- The point where a cable joins a stack of resistor grids, at either end or at a tap.
- Two clamped columns can hold it, at x = 0, y ±83 mm. Each has a 15 mm sleeve and ceramic rings, pressed together with 1.9 kN.
- It lies in the 18 mm space between two grids, or in the same space beyond an end grid. At a tap it touches the lower grid at y > 8 and the upper grid at y < -8. Shorter rings fill the space left in each column.
- The grids end at x = -16 mm. An M8 bolt for a ring lug, with washers 24 mm across, must sit clear of them, and nothing may pass x = -100.
- Tightening torque 15 N m about the bolt, without turning.
- 13 A continuous, hot and dusty.
- Make 18,000 a year.

Torque decides the shape. One column resists with two faces x 0.2 x 1.9 kN x 10.5 mm = 8 N m, too little for 15 N m. Spread over eyes 166 mm apart, the torque becomes 90 N at each, against 380 N of friction per face. Hence a T: a bar to both columns, with a tab for the cable.

- It is stamped from 3 mm stainless 304, which stands the heat and welds to the grids.
- The bar is cranked by 15 mm between y = -8 and 8, so one arm lies on the lower grid and the other under the upper one.
- The bends have a 4 mm inside radius. The tab starts 5 mm beyond them, so it stays flat.
- The 8.4 mm bolt hole is at x = -54, which keeps the washers 26 mm clear of the grids, and 15 mm from the tab's end.
- The tab is 25 mm wide: 75 mm², or 50 mm² beside the bolt hole, carries 13 A easily.
- The eyes have 16 mm holes, for play on the hot sleeves.

CAD program (FreeCAD, mm):

```python
"""Terminal lug. A cranked T: two columns hold its eyes and take the cable's forces, and the welds carry the current."""

from math import radians, tan
import FreeCAD as App
import Part
from FreeCAD import Vector

ROD_X, ROD_Y = 258, 166
RING_H = 18
GRID_W = 198
GRID_HOLE = 16  # leaves the hot grid room to grow
CRANK_ANGLE = 60
LUG_W, LUG_R = 25, 1.5
LUG_T, LUG_BEND_R = 3, 4  # its bar runs between the grids to both columns
LUG_HOLE, LUG_END = 8.4, 15
LUG_X, LUG_Y = -183, 25
LUG_REACH = -LUG_X - ROD_X / 2


def crank(length, thickness, radius, width):
    """The section that leads from the rear leg of one grid up to the front leg of the next, extruded along X."""
    low, high = thickness, RING_H - thickness
    knee = high / tan(radians(CRANK_ANGLE)) / 2
    shift = thickness / 2 * tan(radians(CRANK_ANGLE / 2))
    outline = [(length / 2, 0), (knee - shift, 0), (-knee - shift, high), (-length / 2, high),
               (-length / 2, RING_H), (shift - knee, RING_H), (knee + shift, low), (length / 2, low)]
    points = [Vector(-width / 2, y, z) for y, z in outline]
    solid = Part.Face(Part.makePolygon(points + points[:1])).extrude(Vector(width, 0, 0))
    # inside and outside of both bends
    for corner, r in ((1, radius + thickness), (2, radius), (5, radius + thickness), (6, radius)):
        centre = Vector(0, *outline[corner])
        solid = solid.makeFillet(r, [e for e in solid.Edges if (e.CenterOfMass - centre).Length < 0.01])
    return solid


# plan
r, y = LUG_W / 2, ROD_Y / 2
slot = Part.Wire([
    Part.LineSegment(Vector(r, -y, 0), Vector(r, y, 0)).toShape(),
    Part.Arc(Vector(r, y, 0), Vector(0, y + r, 0), Vector(-r, y, 0)).toShape(),
    Part.LineSegment(Vector(-r, y, 0), Vector(-r, -y, 0)).toShape(),
    Part.Arc(Vector(-r, -y, 0), Vector(0, -y - r, 0), Vector(r, -y, 0)).toShape(),
])
lug = Part.Face(slot).extrude(Vector(0, 0, RING_H))
bar = Part.makeBox(LUG_REACH + LUG_END, LUG_W, RING_H, Vector(-LUG_REACH - LUG_END, LUG_Y - LUG_W / 2, 0))
lug = lug.fuse(bar).removeSplitter()
lug = lug.makeFillet(LUG_R, [e for e in lug.Edges
                             if e.BoundBox.ZLength > RING_H / 2 and 0 < e.CenterOfMass.y < LUG_Y + LUG_W])

lug = lug.common(crank(GRID_W, LUG_T, LUG_BEND_R, 4 * LUG_REACH))

holes = [Part.makeCylinder(d / 2, RING_H + 2, Vector(x, y, -1))
         for d, x, y in ((LUG_HOLE, -LUG_REACH, LUG_Y),
                         (GRID_HOLE, 0, -ROD_Y / 2),
                         (GRID_HOLE, 0, ROD_Y / 2))]
lug = lug.cut(holes)

result = lug
Part.show(result)
```
